Raise a drone's satellite antenna, which has a compass inside and weighs 60 g, above the tail. The mast stands between two sockets, each with a 12.3 mm bore: the lower is 15 mm deep, the upper 24 mm. An M3 bolt crosses each socket, 8 mm above the lower floor and 19 mm below the upper one, and both bolts must be parallel so that the antenna faces forward. The antenna's underside lies 5 mm above the upper floor and should be 80 to 100 mm above the lower one. A jolt of 3 g pushes sideways with 1.8 N. Four masts a year.

A compass rules out magnetic steel close beneath it, so the mast is a 6061 aluminium tube. Its 12 mm outside fits the sockets as bought, with 0.3 mm of play.

The length is 87 mm, which puts the antenna 92 mm above the lower floor. Between the sockets 48 mm stays free. The wall is 1 mm: the jolt acts about 88 mm above the lower socket's mouth and gives 0.16 N m, or 2 MPa on a section modulus of 88 mm³; even at the lower cross hole it stays below 4 MPa. The tube weighs about 8 g.

It is sawn to length and drilled in a jig. The two 3.4 mm cross holes, 8 and 68 mm from the lower end, are made in one clamping, because any twist between them would turn the compass.

The model, in build123d:

```python
"""Mast."""

from build123d import *

M3_CLEAR = 3.4
TUBE_WALL = 1
MOTOR_R = 325
ARM_D = 20
SOCKET_START = 58
SOCKET_STOP = 40
SOCKET_BOLT = 89.5
ARM_START = SOCKET_START + SOCKET_STOP
ARM_L = 232
MOUNT_PEG_X = -8
LEG_D = 16
LEG_L, LEG_IN, LEG_BOLT = 330, 23.5, 9  # the leg reaches LEG_IN above the underside of the drone's lower plate, measured along the leg; its cross bolt lies LEG_BOLT below
RAIL_D = 10
RAIL_L = 120
RAIL_START = 50
RAIL_BOLT_X = 72
SADDLE_X = 138
MAST_D = 12
MAST_L = 87
MAST_BOLTS = (8, 68)
STAY_RING_AT = 127.5
STAY_RING_L = 19
STAY_PIN_AT = STAY_RING_AT + STAY_RING_L / 2
ALONG_X = (0, 90, 0)
TUBES = {  # diameter, length, cross holes from its first end
    "arm": (ARM_D, ARM_L, (SOCKET_BOLT - SOCKET_STOP, MOTOR_R + MOUNT_PEG_X - ARM_START)),
    "leg": (LEG_D, LEG_L, (LEG_L - LEG_IN - STAY_PIN_AT, LEG_L - LEG_IN - LEG_BOLT)),
    "rail": (RAIL_D, RAIL_L, (RAIL_BOLT_X - RAIL_START, SADDLE_X - RAIL_START)),
    "mast": (MAST_D, MAST_L, MAST_BOLTS),
}


def drilled_tube(d, length, holes, hole_d=M3_CLEAR):
    with BuildPart() as tube:
        with BuildSketch():
            Circle(d / 2)
            Circle(d / 2 - TUBE_WALL, mode=Mode.SUBTRACT)
        extrude(amount=length)
        with Locations(*[(0, 0, z) for z in holes]):
            Cylinder(hole_d / 2, 2 * d, rotation=ALONG_X, mode=Mode.SUBTRACT)
    return tube.part


result = drilled_tube(*TUBES['mast'])
```
